Goods must not slide on the three upper shelves of a robot's open rack. Each shelf is a smooth steel sheet, 367 mm deep and 396 mm wide, with its two rear corners rounded to 92 mm. Measure from the middle of its front edge.

A tube frames the sides and the rear. Along the front edge runs a bar that stands at least 2.4 mm above the sheet. Two 12 mm posts pass the rear edge, centred 366 mm back and 100 mm to either side. A shelf carries 12 kg. The robot brakes at up to 1.6 m/s² and drives on 5 degree ramps. Staff lift the part out to clean under it, and wipe it with disinfectant every day. For 100 robots we need 300 a year.

Braking at 1.6 m/s² on a 5 degree ramp asks for a friction of about 0.16 + 0.09 = 0.25. Bare steel with a wet box on it may not give that; textured rubber does with room to spare. EPDM withstands the usual disinfectants.

The mat is cut from 1.5 mm sheet and simply laid in, since it has to come out for cleaning. The front bar stands higher than the mat, and the tube closes the other sides, so it cannot creep away.

It is 363 mm deep and 392 mm wide, 2 mm inside the shelf's edge all round, with 90 mm rear corners. That gap lets it drop in without buckling. Two notches, 13 mm wide, clear the posts by 0.5 mm.

CAD program (CadQuery, mm):

```python
"""Mat. The origin lies on the shelf's top face, 12 behind the middle of its front edge; x points to the rear."""

import cadquery as cq

RACK_X0, RACK_X1, RACK_HALF, RACK_R = -32, 361, 204, 98  # front face; centre line of the rails
RIM_D = 12
POST_D = 12
UPRIGHT = 20
MAT_T = 1.5
POST_X = 354
POST_Y = 100
RAIL_X0 = RACK_X0 + UPRIGHT

inset = RIM_D / 2 + 2
thickness = MAT_T
x0 = RAIL_X0 + inset - RIM_D / 2
x1 = RACK_X1 - inset

sheet = (
    cq.Workplane("XY")
    .center((x0 + x1) / 2, 0)
    .rect(x1 - x0, 2 * (RACK_HALF - inset))
    .extrude(thickness)
    .edges("|Z and >X")
    .fillet(RACK_R - inset)
)

slots = (
    cq.Workplane("XY")
    .pushPoints([(POST_X + POST_D / 2, y) for y in (-POST_Y, POST_Y)])
    .slot2D(2 * POST_D + 1, POST_D + 1)
    .extrude(thickness)
)

result = sheet.cut(slots)
```
